A static seal is needed between the end of an aluminium air cylinder and its bolted cap. Positions are from the bore axis, in the joint plane, in mm.

- The bore mouth is Ø129.6. Two Ø7 air galleries end at (±32, +66). One carries air; the other is plugged at both ends, and lies on the opposite side at the other cap. The same cap serves both ends and has a notch from each gallery's mouth into the bore, so bore and gallery mouths share one pressure and need sealing only from outside.
- The barrel is Ø139 beside the bore, with a flat deck above, 117 wide at +81.
- Bolt holes Ø11 lie at (±48, +70) and (±46.5, -70), outside the sealed area.
- The cap's groove will follow the seal's line. It is 2.0 deep and 3.4 wide.
- Pressure up to 8 bar; compressed air with grease; -20 to +80 °C.
- A fitter lays it in by hand and must not be able to leave out a piece.
- 6,000 a year.

One closed cord does the whole job, since bore and gallery mouths share a pressure. It runs on a 133 mm circle: the groove's inner edge then falls on the bore mouth, and its outer edge, at 136.4 mm, leaves a 1.3 mm land. At each gallery the line swings out in an ear of 6.5 mm radius. That leaves 1.3 mm between gallery and groove, and 2.8 mm between groove and bolt hole. Blends of 5 mm radius join ears and circle, so the cord lies in without kinking.

The cord is 2.6 mm thick. In a 2.0 mm groove it is squeezed by 0.6 / 2.6 = 23 %, enough for a joint at rest. It fills 5.3 of 6.8 mm², so the rubber has room to spread and swell.

NBR suits air, grease and the temperatures. A plain O-ring would not hold the ears' shape while the cap is turned over, so the seal is moulded to its line. The mould parts at the cord's middle, which keeps flash off both sealing faces.

The model, in CadQuery:

```python
"""Cap seal."""

import math
import cadquery as cq

BODY_H = 162
AXIS_Z = BODY_H / 2
GALLERY_Y = 32
GALLERY_Z = 147
CAP_SEAL_D, CAP_SEAL_CORD, SEAL_EAR_R, SEAL_BLEND_R = 133, 2.6, 6.5, 5


def polar(radius, degrees):
    return radius * math.cos(math.radians(degrees)), radius * math.sin(math.radians(degrees))


GALLERY_AT = (GALLERY_Y, GALLERY_Z - AXIS_Z)
GALLERY_R, GALLERY_ANGLE = math.hypot(*GALLERY_AT), math.degrees(math.atan2(GALLERY_AT[1], GALLERY_AT[0]))


def ear_point(angle, along, across):
    """A point of the ear at the angle, along and across its own centre line."""
    (x, y), (dx, dy) = polar(along, angle), polar(across, angle + 90)
    return x + dx, y + dy


def seal_line():
    """The cap seal's centre line: a ring with an ear round each gallery."""
    ring_r = CAP_SEAL_D / 2
    blend_across = SEAL_EAR_R + SEAL_BLEND_R
    blend_along = math.sqrt((ring_r + SEAL_BLEND_R) ** 2 - blend_across**2)
    on_ring = ring_r / (ring_r + SEAL_BLEND_R)
    ring_along, ring_across = blend_along * on_ring, blend_across * on_ring

    right, left = GALLERY_ANGLE, 180 - GALLERY_ANGLE
    line = cq.Workplane("XY").moveTo(*ear_point(right, blend_along, -SEAL_EAR_R))
    for angle, following in ((right, left), (left, right)):
        line = (
            line.lineTo(*ear_point(angle, GALLERY_R, -SEAL_EAR_R))
            .threePointArc(
                ear_point(angle, GALLERY_R + SEAL_EAR_R, 0),
                ear_point(angle, GALLERY_R, SEAL_EAR_R),
            )
            .lineTo(*ear_point(angle, blend_along, SEAL_EAR_R))
            .tangentArcPoint(ear_point(angle, ring_along, ring_across), relative=False)
            .tangentArcPoint(ear_point(following, ring_along, -ring_across), relative=False)
            .tangentArcPoint(ear_point(following, blend_along, -SEAL_EAR_R), relative=False)
        )
    return line.close()


thickness = CAP_SEAL_CORD

path = seal_line()
start = cq.Plane(
    origin=path.val().positionAt(0),
    xDir=(0, 0, 1),
    normal=path.val().tangentAt(0),
)
result = cq.Workplane(start).circle(thickness / 2).sweep(path)
```
